In our mains relay a return spring pulls the armature open. Its lower end needs an anchor under the magnet, and the same part ties the magnet to the plastic base.

Datum: the core's axis at the yoke's underside, z up, spring toward -y. The yoke lies flat on the part from y -10 to 7. The core's tail comes down at the origin. It goes in 4.8 mm across, and riveting swells it to 5 mm and forms a head 0.7 mm thick below the part. The base's floor is 1.8 mm below the yoke, and has a window for the spring's hook, 2.4 mm wide and 5 mm long, centred at (0, -21.5). The base offers pegs at (±6.25, 11.7), 2.3 mm across and swelled to 2.5 mm when they are staked, and rests at (±6.5, -9.5); each peg pulls down with 6.5 N.

The spring's hook is 0.8 mm wire with a 4.6 mm bore, centred at (0, -21.5), and pulls up with 13.1 N for the relay's life, warm from the coil. A light barrier stands beyond x 5.25 at y -23.4 to -19.3, and coil tags stand at (±11.3, 0).

Quantity: 24,000 a year.

A plastic anchor would creep under a constant 13.1 N in the coil's warmth, so the spring hooks into steel that is riveted to the yoke by the core's tail. While the relay is shut, the spring's pull closes through steel, and the base carries none of it.

The part is a flat blank of DC01, stamped and nickel plated. It is 1 mm thick: with the 0.7 mm rivet head that leaves 0.1 mm over the base's floor.

The plate is 18 mm wide under the yoke, which keeps it 2 mm from the coil tags, and runs forward to y 14.5 to take both pegs. Toward the spring it narrows to a 7 mm tail that passes the light barrier with 1.75 mm to spare. Where the tail begins, the spring bends it with 13.1 x 6.5 = 85 N mm. Its section modulus is 7 x 1² / 6 = 1.17 mm3, so the stress is 73 MPa, low for sheet steel.

A 3 mm hole leaves a 2 mm web at the tail's end, and the hook goes round that.

CAD program (CadQuery, mm):

```python
"""Relay foot. Here z = 0 lies 3.4 mm below the yoke's underside."""

import cadquery as cq

FOOT_Z, FOOT_SHEET, FOOT_TAIL, FOOT_Y = 2.4, 1, 7, (-15, -12, 14.5)  # the plate under the yoke: where it widens from its tail, and where it ends
FOOT_PEGS = [(-6.25, 11.7), (6.25, 11.7)]
PEG = 2.5
TOE_WIDTH = 18
CORE_TAIL = 5
SPRING_Y = -21.5
HOOK_HOLE, FOOT_WEB = 3, 2
FOOT_EYE = (0, SPRING_Y + (FOOT_WEB + HOOK_HOLE) / 2)


def foot_corners():
    """x and y of each corner, from the spring's tail to the pegs."""
    half = [(FOOT_TAIL / 2, SPRING_Y - FOOT_WEB / 2), (FOOT_TAIL / 2, FOOT_Y[0]), (TOE_WIDTH / 2, FOOT_Y[1]), (TOE_WIDTH / 2, FOOT_Y[2])]
    return [(way * x, y) for way in (1, -1) for x, y in half[::way]]


FOOT_HOLES = [(CORE_TAIL, [(0, 0)]), (PEG, FOOT_PEGS), (HOOK_HOLE, [FOOT_EYE])]

# riveted under the yoke by the core, so that the spring pulls on steel alone
foot = (
    cq.Workplane("XY", origin=(0, 0, FOOT_Z))
    .polyline(foot_corners())
    .close()
    .extrude(FOOT_SHEET)
    .edges("|Z")
    .fillet(FOOT_SHEET)
    .faces(">Z")
    .workplane(origin=(0, 0, 0))
)
for d, at in FOOT_HOLES:
    foot = foot.pushPoints(at).hole(d)

result = foot
```
